To rack our drawout breaker in and out, the operator hooks a levering bar on a pin at each side of the carriage and pulls or pushes. Please design that pin.

It sits in a roller bar, a steel plate 6 mm thick, in a reamed hole of 8 mm. The hole's centre is 8 from the plate's end and 10 below its top edge. The pin points straight outward. It may stand no more than 16 out from the plate, which is as far as the wheel axles beside it reach.

Racking takes up to 1,200 N, shared by two pins, so allow 600 N on each, along the rails in either direction. The levering bar may bear right at the pin's outer end. The breaker stands indoors. We need 800 pins a year.

A levering bar slides and presses on this pin, so I chose C45, which is harder than mild steel, turned from bar and zinc plated. Both diameters are concentric, so one turned piece does it.

The seat is 8.03 in diameter and 6 long: a press fit through the full thickness of the plate, ending flush inside. Outside, the pin steps up to 11. That leaves a shoulder 1.5 wide all round, which stops the pin at the right depth and steadies it against the plate.

The working part is 15 long, within the 16 allowed. With 600 N at its very end, the seat sees 600 x 15 = 9,000 N mm. On a diameter of 8 the section modulus is 50 mm³, so the stress is about 180 MPa, well below the yield of C45.

Both ends have a 0.6 chamfer. It leads the seat into its hole and takes the sharp edge off the outer end.

The model, in FreeCAD:

```python
"""Levering pin. The cell's levering bar bears on it."""

import FreeCAD as App
import Part
from FreeCAD import Vector

TIGHT = 0.03
BAR_T = 6
LEVERING_SEAT_D = 8

seat = Part.makeCylinder((LEVERING_SEAT_D + TIGHT) / 2, BAR_T, Vector(0, 0, -BAR_T))
head = Part.makeCylinder(11 / 2, 15)
pin = seat.fuse(head).removeSplitter()

ends = [e for e in pin.Edges
        if min(abs(e.CenterOfMass.z + BAR_T), abs(e.CenterOfMass.z - 15)) < 1e-4]
result = pin.makeChamfer(0.6, ends)
Part.show(result)
```
